This is the pressing chamber of a feed mill. Meal falls through it onto a turning die, under three rollers on a three-armed spider.

Datum: the joint face, level with the die's top, and the die's axis.
- Lower housing: a register of Ø160.9 × 3 mm, and six Ø9 holes in pairs, 100 mm out along every arm and 30 mm to each side of it.
- Die Ø150. The rollers, with their screws, reach a radius of 75.5 mm and 71 mm up.
- The arms stand 120° apart and end at 102 mm. Each has two upright flats, 16 mm apart, from 76 mm outward, and its axis moves between 32 and 37 mm up.
- Each arm pushes up with 3 kN and must be held at 98 mm, at a height set by spanner from outside.
- Together the arms must not turn under 187 N m.
- A hopper collar, Ø166 inside and 29 mm high, lifts off the top.

1,000 a year.

The housing guides three arms, takes 9 kN and joins round parts above and below. Grey iron, sand-cast round one core, gives drum, pockets and ears in one piece.

The drum has a Ø154 bore and is 95 mm high to the hopper's shoulder, above the rollers' 71 mm. A Ø165.4 spigot, 18 mm high, centres the collar.

Three pockets swell out over the arms' ends. A slot of 16.3 mm, milled 52 mm deep from the joint face, lets each arm rise but not turn. The torque puts 187/(3 × 0.09) = 0.69 kN on each. Above every slot 20 mm of iron is tapped M10 at radius 98. The setting bolt there carries 3,000/58 = 52 N/mm².

Each pocket stands on an ear, 15 mm thick, whose two bolt holes straddle it at 100 mm. The thrust thus returns to the lower housing almost straight below the setting bolt, and hardly bends the drum.

The part in build123d (millimetres):

```python
"""Upper housing."""

from build123d import *

EDGE_BREAK = 0.5
BAND_D = 171
REGISTER_D = 161
REGISTER_H = 3
EAR_W = 78
EAR_R = 115
EAR_BOLT_R = 100
EAR_BOLT_SPAN = 60
UPPER_EAR = 15
ARMS = (-90, 30, 150)
CHAMBER_BORE, CHAMBER_H, SHOULDER_R, SPIGOT_H = 154, 95, 84.8, 18
POCKET_W = 37
POCKET_R = 113
POCKET_H = 72
ADJUST_R = 98
GUIDE_W, GUIDE_R, GUIDE_H, GUIDE_CORNER = 16.3, 106, 52, 6.5
NECK_R = 83
CUT = Mode.SUBTRACT


def outline(*corners, on=Plane.XZ):
    """A closed sketch through corners (u, v) or (u, v, radius)."""
    points = [c[:2] for c in corners]
    area = sum(a[0] * b[1] - a[1] * b[0] for a, b in zip(points, points[1:] + points[:1]))
    with BuildSketch(on) as sketch:
        Polygon(*(points if area > 0 else points[::-1]), align=None)
        for u, v, *radius in corners:
            if radius:
                fillet(sketch.vertices().sort_by_distance((u, v, 0))[0], radius[0])
    return sketch.sketch


def panel(u0, u1, v0, v1, radius=0, on=Plane.XY):
    """A rectangle by its sides, with round corners."""
    return outline(*[(u, v, radius) if radius else (u, v) for u, v in ((u0, v0), (u1, v0), (u1, v1), (u0, v1))], on=on)


def level(z):
    return Plane.XY.offset(z)


def rod(start, end, d, mode=Mode.ADD):
    """A round bar or hole from point to point."""
    way = Vector(end) - Vector(start)
    add(Solid.make_cylinder(d / 2, way.length, Plane(origin=start, z_dir=way)), mode=mode)


def blend(part, radius, *ends):
    """Fillets the corners where the last feature meets the body, but for those in its flat ends at these heights."""
    fillet([edge for edge in part.edges(Select.NEW) if all(abs(edge.center().Z - z) > 0.01 for z in ends)], radius)


def rims(part, radius):
    """The round edges of that radius."""
    return [edge for edge in part.edges().filter_by(GeomType.CIRCLE) if abs(edge.radius - radius) < 0.01]


def ear(z, height):
    """One of the three ears by which the housings are bolted together."""
    with BuildPart() as part:
        extrude(panel(60, EAR_R, -EAR_W / 2, EAR_W / 2, 6, level(z)), height, taper=1)
        fillet(part.edges().group_by(Axis.Z)[-1 if height > 0 else 0], 0.6 if height > 0 else 1.5)
    return part.part


EAR_BOLTS = [Rot(0, 0, angle) * Pos(EAR_BOLT_R, side * EAR_BOLT_SPAN / 2) for angle in ARMS for side in (-1, 1)]


def upper_body():
    """The upper housing's outside, as cast: a drum with three ears, and a pocket on each."""
    with BuildPart() as pocket:
        extrude(panel(62, POCKET_R, -POCKET_W / 2, POCKET_W / 2, 9), POCKET_H, taper=1)
        fillet(pocket.edges().group_by(Axis.Z)[-1], 7)
    with BuildPart() as part:
        revolve(outline((0, 0), (BAND_D / 2 + 1, 0), (SHOULDER_R, CHAMBER_H), (0, CHAMBER_H)), Axis.Z)
        with Locations(*[Rot(0, 0, angle) for angle in ARMS]):
            add(pocket.part)
        blend(part, 3, 0)
        with Locations(*[Rot(0, 0, angle) for angle in ARMS]):
            add(ear(0, UPPER_EAR))
        blend(part, 2, 0)
    return part.part


spigot, bore, top = NECK_R - 0.3, CHAMBER_BORE / 2, CHAMBER_H + SPIGOT_H
with BuildPart() as guide:
    extrude(panel(60, GUIDE_R, -GUIDE_W / 2, GUIDE_W / 2, GUIDE_CORNER), GUIDE_H)
    rod((ADJUST_R, 0, GUIDE_H), (ADJUST_R, 0, POCKET_H), 10)  # M10
with BuildPart() as part:
    add(upper_body())
    chamfer([*part.faces().sort_by(Axis.Z)[0].edges(), *rims(part, SHOULDER_R)], EDGE_BREAK)
    revolve(outline((0, CHAMBER_H), (spigot, CHAMBER_H), (spigot, top - 2), (spigot - 1, top), (0, top)), Axis.Z)
    revolve(outline((0, 0), (REGISTER_D / 2, 0), (REGISTER_D / 2, REGISTER_H + 0.5), (bore, REGISTER_H + 0.5), (bore, top - 6), (bore + 2.5, top), (0, top)), Axis.Z, mode=CUT)
    chamfer(part.faces().sort_by(Axis.Z)[-1].edges(), EDGE_BREAK)
    # The guides for the spider's arms
    with Locations(*[Rot(0, 0, angle) for angle in ARMS]):
        add(guide.part, mode=CUT)
    with Locations(*[Pos(0, 0, UPPER_EAR) * place for place in EAR_BOLTS]):
        Hole(9 / 2, UPPER_EAR)

result = part.part
```
